Each finger of an air-driven therapy glove has a small hand-turned shut-off valve, and this is its housing: 150,000 a year, for +90 to -60 kPa. From the point where lever axis and air passage cross, it holds a silicone liner (7.4 mm outside, from 2.9 mm below to 2.8 mm above, with a keyway 1.4 x 0.4 mm) and a plug with a 4.6 mm lower stub, a groove 4 to 4.7 mm below for a 7 mm retaining ring, and two opposite lugs, 2 mm wide and 9.8 mm across, that reach down to 5.05 mm above and must stop after 90 degrees. Four of the five plug into a 4.7 mm hole in an ABS manifold wall whose face is 5.2 mm from the axis, with a saddle of 5.05 mm radius, and take a 6 x 3.5 mm silicone tube opposite; the fifth has such a tube at both ends.

One shape has to serve two places, so both ends carry the same 4.6 mm barb, reaching 12 mm from the axis. In the manifold the barb is simply a spigot for cement; elsewhere it holds a tube. ABS bonds to the ABS manifold.

The barrel is 10 mm across, which leaves about 1.2 mm of wall round the liner's seat. A small key in the seat stops the liner from turning with the plug, which would put its ports out of line. Below the seat a 1 mm floor carries the pull of the retaining ring. The recess under it opens to one side, so the ring can be pushed in across the axis.

Two quarter-turn notches, 2 mm deep in the upper rim, stop the lugs at open and shut. The body is injection moulded: one pin forms the seat, and two slides form the 2.2 mm passage.

The model, in build123d:

```python
"""Valve body."""

from math import radians, tan
from build123d import *

DRAFT = 0.6
BARREL_R = 5
BARREL_Z = (-5.7, 6.8)
STUB_D = 4.6
AIR_D = 2.2
BARB_D = 4.6
VALVE_END = 12
LINER_D, LINER_Z, LINER_KEY = (5.2, 7.4), (-2.9, 2.8), (1.4, 0.4)  # the plug squeezes its wall from 1.1 to 0.9
GROOVE_Z = (-4.7, -4)
RING_D = 7
LUG_W = 2
NOTCH = 2


def outline(corners):
    with BuildSketch(mode=Mode.PRIVATE) as sketch:
        Polygon(*[c[:2] for c in corners], align=None)
        for x, y, *radius in corners:
            if radius:
                fillet(sketch.vertices().sort_by_distance((x, y, 0))[0], radius[0])
    face = sketch.face()
    return face if face.normal_at().Z > 0 else -face


def turned_y(profile):
    """A solid of revolution about Y, from corners (r, y)."""
    return Solid.revolve(outline(profile), 360, Axis.Y)


def turned_z(profile):
    return Rot(90, 0, 0) * turned_y(profile)


def rod(d, y0, y1):
    return Solid.make_cylinder(d / 2, y1 - y0, Plane((0, y0, 0), x_dir=(1, 0, 0), z_dir=(0, 1, 0)))


def barb(start, end, d=BARB_D):
    """A hose barb along Y, with a plain root."""
    return turned_y([(0, start), (d / 2, start), (d / 2, end - 4.5), (d / 2 - 0.25, end - 4.2), (d / 2 - 0.25, end - 3), (d / 2, end - 3), (d / 2 - 0.25, end), (0, end)])


def liner_key(plane):
    width, depth = LINER_KEY
    return plane.location * Pos(LINER_D[1] / 2, 0) * Face.make_rect(2 * depth, width)


def valve_bore():
    """The seat for the liner, drafted and with its key, over the hole for the plug's stub."""
    low, high, r, stub = LINER_Z[0], BARREL_Z[1], LINER_D[1] / 2, STUB_D / 2 + 0.1
    slope = (high - low) * tan(radians(DRAFT))
    bore = turned_z([(0, GROOVE_Z[1]), (stub, GROOVE_Z[1]), (stub, low), (r - slope / 2, low), (r + slope / 2, high), (0, high)])
    return bore - Solid.extrude_taper(liner_key(Plane.XY.offset(low)), (0, 0, LINER_Z[1] - low - 0.5), DRAFT)


with BuildPart() as part:
    for z in BARREL_Z:
        with BuildSketch():
            Circle(BARREL_R)
        extrude(amount=z, taper=DRAFT)
    add([Rot(0, 0, a) * barb(3.5, VALVE_END) for a in (0, 180)])
    add(valve_bore(), mode=Mode.SUBTRACT)
    add(rod(AIR_D, -VALVE_END, VALVE_END), mode=Mode.SUBTRACT)
    with BuildSketch(Plane.XY.offset(BARREL_Z[0])):  # the ring is pushed in through this recess
        with Locations((0, BARREL_R)):
            SlotCenterToCenter(2 * BARREL_R, RING_D + 0.4, rotation=90)
    extrude(amount=GROOVE_Z[1] + 0.1 - BARREL_Z[0], mode=Mode.SUBTRACT)
    with BuildSketch(Plane.XY.offset(BARREL_Z[1])):  # the plug's lugs run in these notches
        with PolarLocations(0, 2):
            Polygon((LUG_W / 2, -LUG_W / 2), (LUG_W / 2, 8), (-8, 8), (-8, -LUG_W / 2), align=None)
    extrude(amount=NOTCH, dir=(0, 0, -1), mode=Mode.SUBTRACT)

result = part.part
```
